A floor cleaning robot carries its side brush motors and rear castors on two low plates that hang under its base plate. This part holds a low plate at its distance.

- Faces to join: the top of the low plate and the underside of the base plate, 38 mm apart and parallel.
- Both plates are 3 mm steel with a 6.6 mm hole on the part's axis, for M6 x 12 button-head screws.
- Either plate must come off without disturbing the other.
- Load: allow 285 N along the axis, half the robot's weight, when a castor drops off a sill.
- Room: in front, a cable window begins 11 mm from the axis; at the rear, the low plate's edge lies 9 mm from it, with free space beyond up to 13 mm.
- Dry, dusty indoor air.
- 2,400 a year.

The job is a stiff 38 mm distance with a separate screw at each end. I saw 20 mm aluminium bar and turn and tap both ends; the bar's own surface serves as the outside. At 20 mm it stays 1 mm clear of the cable window and gives each plate a broad seat; at the rear it overhangs the low plate's edge by only 1 mm.

Each end has its own blind M6 thread, so one plate can be removed while the other stays tight. A through bolt would release both. The 12 mm screw passes 3 mm of plate and engages 9 mm; the thread runs 12 mm deep and the drill 16, which leaves 6 mm of solid bar in the middle. The outer edges have 0.5 mm chamfers so that no burr lifts the seat.

Stress is no issue: 285 N on the drilled section is about 1 MPa. Aluminium needs no coating here.

The part in CadQuery (millimetres):

```python
"""Spacer."""

import cadquery as cq

PITCH = {3: 0.5, 4: 0.7, 5: 0.8, 6: 1}
PLATE = 3
LOW_Z, BASE_Z = 76, 117
LOW_TOP = LOW_Z + PLATE
POST_D, POST_THREAD, TAP_LEAD = 20, 12, 4


def tapped(body, face, d, depth, drilled):
    """Blind threads that go down from a plane."""
    body = body.faces(face).workplane().hole(d, depth)
    return body.faces(face).workplane().hole(d - PITCH[d], drilled)


length = BASE_Z - LOW_TOP
d = POST_D
thread = POST_THREAD
size = 6

bar = cq.Workplane("XY").circle(d / 2).extrude(length).edges("%CIRCLE").chamfer(0.5)
for end in (">Z", "<Z"):
    bar = tapped(bar, end, size, thread, thread + TAP_LEAD)

result = bar
```
